- Job: hold a round-bottomed glass flask upright on a bench or trolley, with its bottom clear of the surface.
- The flask's lower half is a plain glass sphere, 131 mm across.
- Load: up to 22 N with the flask and its fittings full.
- Empty, the glassware weighs 7 N and its centre of gravity is 172 mm above the sphere's centre. With 500 mL of water in the funnel on top and none in the flask, it weighs 12 N and its centre of gravity is 223 mm above the sphere's centre. Either way it must neither tip over nor roll in its seat on an 8° slope.
- The flask is set in and lifted out by hand, many times a day, and must not be scratched.
- Wiped with water and ethanol.
- 2,000 a year.

The tall load, with the funnel full over an empty flask, decides the material. On 8° its weight acts 223 × sin 8° = 31 mm off the sphere's centre. In a cone seat at 50° that takes a friction coefficient of roughly 0.4, which hard plastic may not give. EPDM does, and it is soft on glass.

The seat touches the sphere on a circle of 100 mm, and holds its bottom 2 mm above the bench. The ring is 32 mm high and about 141 mm across at its foot. It stands on a radius of about 66 mm, so with the centre of gravity 290 mm up it tips only near 13°.

It is compression moulded. A solid section 25 mm wide would cure slowly in the middle, so it is cored from below to 5 mm walls, with eight ribs to carry the seat. Walls and ribs have 1° of draft. The edges outside the pockets are rounded.

The part in CadQuery (millimetres):

```python
"""Support ring."""

from math import cos, radians, tan
import cadquery as cq

DRAFT = 1  # of the mouldings, at least
BULB_R, BULB_Z = 65.5, 67.5
RING_D, RING_H, RING_EDGE = 140, 32, 4
RING_BORE, SEAT_ANGLE = 90, 50
RING_WALL, RING_RIB, RING_RIBS = 5, 4, 8
SLOPE = tan(radians(DRAFT))


def section(profile):
    """Half a section through corners (r, z). (r, z, R) is rounded."""
    points = [corner[:2] for corner in profile]
    sketch = cq.Sketch().polygon(points + points[:1])
    for corner in profile:
        if corner[2:]:
            sketch.vertices(cq.selectors.NearestToPointSelector(corner[:2])).fillet(corner[2]).reset()
    return sketch


def turned(profile):
    """The solid of a profile about the z axis."""
    return cq.Workplane("YZ").placeSketch(section(profile)).revolve(360, (0, 0, 0), (0, 1, 0))


outer, bore, seat = RING_D / 2, RING_BORE / 2, radians(SEAT_ANGLE)
apex = BULB_Z - BULB_R / cos(seat)  # of the cone that the bulb lies in
lip, mouth = apex + bore * tan(seat), (RING_H - apex) / tan(seat)
roof, under = RING_H - RING_WALL, RING_WALL * tan(radians(45) - seat / 2)

ribs = (
    cq.Workplane("XY", origin=(0, 0, roof))
    .polarArray((outer + bore) / 2, 180 / RING_RIBS, 360, RING_RIBS)
    .rect(outer - bore, RING_RIB)
    .extrude(-RING_H, taper=DRAFT)
)

# pockets underneath
pockets = turned([
    (bore + RING_WALL - lip * SLOPE, 0),
    (outer - RING_WALL, 0),
    (outer - RING_WALL - roof * SLOPE, roof, 2),
    (mouth + RING_WALL * tan(seat / 2), roof, 2),
    (bore + RING_WALL, lip - under, 2),
]).cut(ribs)

ring = turned([
    (bore + lip * SLOPE, 0, 1),
    (outer + RING_H * SLOPE, 0, RING_EDGE),
    (outer, RING_H, RING_EDGE),
    (mouth, RING_H, 3),
    (bore, lip, 3),
]).cut(pockets)

result = ring
```
